- Top plate of a 5-inch quadcopter. It carries a 260 g battery at the middle and a 160 g action camera at the nose.
- Datum: frame centre, x forward, y left, mm. It rests on ten posts of equal height, 5 across with M3 threads, at (±25, ±25), (-78, ±15.5), (36.3, ±12.3) and (77.6, ±13.8).
- A 20 mm strap goes round plate and battery at x = 0 and must not creep more than 6 fore or aft, or be cut.
- Worst load: the battery presses down with 60 N.
- Propeller discs of 127 mm turn about (±87.5, ±87.5); stay outside them.
- It comes off from above for work on the electronics.
- Low mass and low price; 1,200 a year.

Ten posts of one height call for a flat plate, routed from 2.5 mm phenolic laminate, a cheap sheet.

The strap sets the middle. Between x = -14.6 and 14.6 the edge steps in to 17 mm from the centre line, with shoulders that stand about 3 mm further out, so a 20 mm strap creeps no more than 4.6 mm either way. The edges are broken there after routing.

Seven cross slots, 20 x 4.2 mm, take out about 2 g, and triangular windows lighten both ends. At a slot 14 mm of width is left. With 60 N at the middle of the 50 mm between posts, the moment is 750 N mm and the stress 750 / 14.6 = 51 MPa, about half of what phenolic bears.

Ears rounded to 4.6 mm reach out to the four wide posts, while the rest stays 34 to 37 mm wide, clear of the propellers. The 3.2 mm screw holes have their lead-in on top.

CAD program (CadQuery, mm):

```python
"""Deck."""

import math
import cadquery as cq

ARM_ANGLES = (45, 135, 225, 315)
EAR_SQUARE = 50
TAIL_POST = (-78, 15.5)
BAY_POST = (36.3, 12.3)
NOSE_POST = (77.6, 13.8)
TAIL_X, NOSE_X = -81, 81.5
TAIL_HALF, NOSE_HALF = 18.5, 17
DECK_T = 2.5
CORNER_R = 1.5
LEAD_IN = 0.3  # at the mouths that screws enter
SCREW_HOLE = 3.2
OUTER_SCREW_AT = EAR_SQUARE / math.sqrt(2)
DECK_EAR_R = 4.6
DECK_TAIL_EAR_X, DECK_NOSE_EAR_X = -34.6, 36
STRAP_HALF, STRAP_SHOULDER = 14.6, 21.3  # the waist that locates the battery strap
DECK_BLEND_R = 3
DECK_TAIL_RECESS = [(TAIL_X, 12.5), (-79, 10.3)]
DECK_NOSE_RECESS = [(NOSE_X, 11), (70.8, 7.7)]
DECK_SLOTS, DECK_SLOT_PITCH, DECK_SLOT_MIDDLE = 7, 11.8, -7.8
DECK_SLOT = (20, 4.2)
DECK_MIDDLE_WINDOWS = [[(-62.7, 0), (-51, -12), (-51, 12)], [(54.2, 0), (42.2, 12), (42.2, -12)]]
DECK_SIDE_WINDOWS = [[(-72.3, 12.7), (-72.3, -0.3), (-59.3, 12.7)], [(63, 12.5), (50.3, 12.5), (63, -0.2)]]
SIDE_WINDOW_R = 2.1


def both_sides(*points):
    """Each point and its twin across the centre line."""
    return [(x, side * y) for x, y in points for side in (1, -1)]


def on_arms(radius):
    """The point at that radius on each arm."""
    return [(radius * math.cos(math.radians(a)), radius * math.sin(math.radians(a))) for a in ARM_ANGLES]


EAR_POSTS = on_arms(OUTER_SCREW_AT)
TAIL_POSTS = both_sides(TAIL_POST)
NOSE_POSTS = both_sides(BAY_POST, NOSE_POST)
POSTS = EAR_POSTS + TAIL_POSTS + NOSE_POSTS


def ear_corner(way, radius, start, end):
    """Where the two flanks of an ear meet: each runs from its foot and touches a circle round the ear post."""
    centre, flanks = cq.Vector(way * EAR_SQUARE / 2, EAR_SQUARE / 2), []
    for foot, turn in ((cq.Vector(*start), 1), (cq.Vector(*end), -1)):
        reach = centre - foot
        angle = math.atan2(reach.y, reach.x) + turn * math.asin(radius / reach.Length)
        flanks.append((foot, cq.Vector(math.cos(angle), math.sin(angle))))
    (foot, along), (other_foot, other_along) = flanks
    distance = (other_foot - foot).cross(other_along).z / along.cross(other_along).z
    corner = foot + along * distance
    return corner.x, corner.y


def ear(way, radius, start, end, start_r, end_r):
    """Corners (x, y, radius) of an ear, from tail to nose."""
    return [(*start, start_r), (*ear_corner(way, radius, start, end), radius), (*end, end_r)]


def rounded(corners, radius):
    return [(x, y, radius) for x, y in corners]


def rounded_outline(corners):
    """A polygon from its corners (x, y, radius)."""
    points = [(x, y) for x, y, _ in corners]
    outline = cq.Sketch().polygon([*points, points[0]])
    for x, y, r in corners:
        outline = outline.vertices(cq.selectors.NearestToPointSelector((x, y, 0))).fillet(r).reset()
    return outline


def plate_outline(left_side):
    """A symmetric plate from the corners (x, y, radius) of its left side, listed from tail to nose."""
    return rounded_outline([(x, -y, r) for x, y, r in left_side] + left_side[::-1])


def triangle(corners, radius):
    return cq.Sketch().polygon([*corners, corners[0]]).vertices().fillet(radius).reset()


side = [
    *rounded([*DECK_TAIL_RECESS[::-1], (TAIL_X, TAIL_HALF)], CORNER_R),
    *ear(-1, DECK_EAR_R, (DECK_TAIL_EAR_X, TAIL_HALF), (-STRAP_HALF, STRAP_SHOULDER), DECK_BLEND_R, DECK_BLEND_R),
    *rounded([(-STRAP_HALF, NOSE_HALF), (STRAP_HALF, NOSE_HALF)], CORNER_R),
    *ear(1, DECK_EAR_R, (STRAP_HALF, STRAP_SHOULDER), (DECK_NOSE_EAR_X, NOSE_HALF), DECK_BLEND_R, DECK_BLEND_R),
    *rounded([(NOSE_X, NOSE_HALF), *DECK_NOSE_RECESS], CORNER_R),
]
outline = plate_outline(side)
middle_windows = [triangle(corners, CORNER_R) for corners in DECK_MIDDLE_WINDOWS]
left_windows = [triangle(corners, SIDE_WINDOW_R) for corners in DECK_SIDE_WINDOWS]
right_windows = [triangle([(x, -y) for x, y in corners], SIDE_WINDOW_R) for corners in DECK_SIDE_WINDOWS]
windows = cq.Workplane("XY").placeSketch(*middle_windows, *left_windows, *right_windows).extrude(DECK_T)

result = (
    cq.Workplane("XY")
    .placeSketch(outline)
    .extrude(DECK_T)
    .cut(windows)
    .center(DECK_SLOT_MIDDLE, 0)
    .rarray(DECK_SLOT_PITCH, 1, DECK_SLOTS, 1)
    .slot2D(*DECK_SLOT, angle=90)
    .cutBlind(DECK_T)
    .faces(">Z")
    .workplane(origin=(0, 0, 0))
    .pushPoints(POSTS)
    .cskHole(SCREW_HOLE, SCREW_HOLE + 2 * LEAD_IN, 90)
)
```
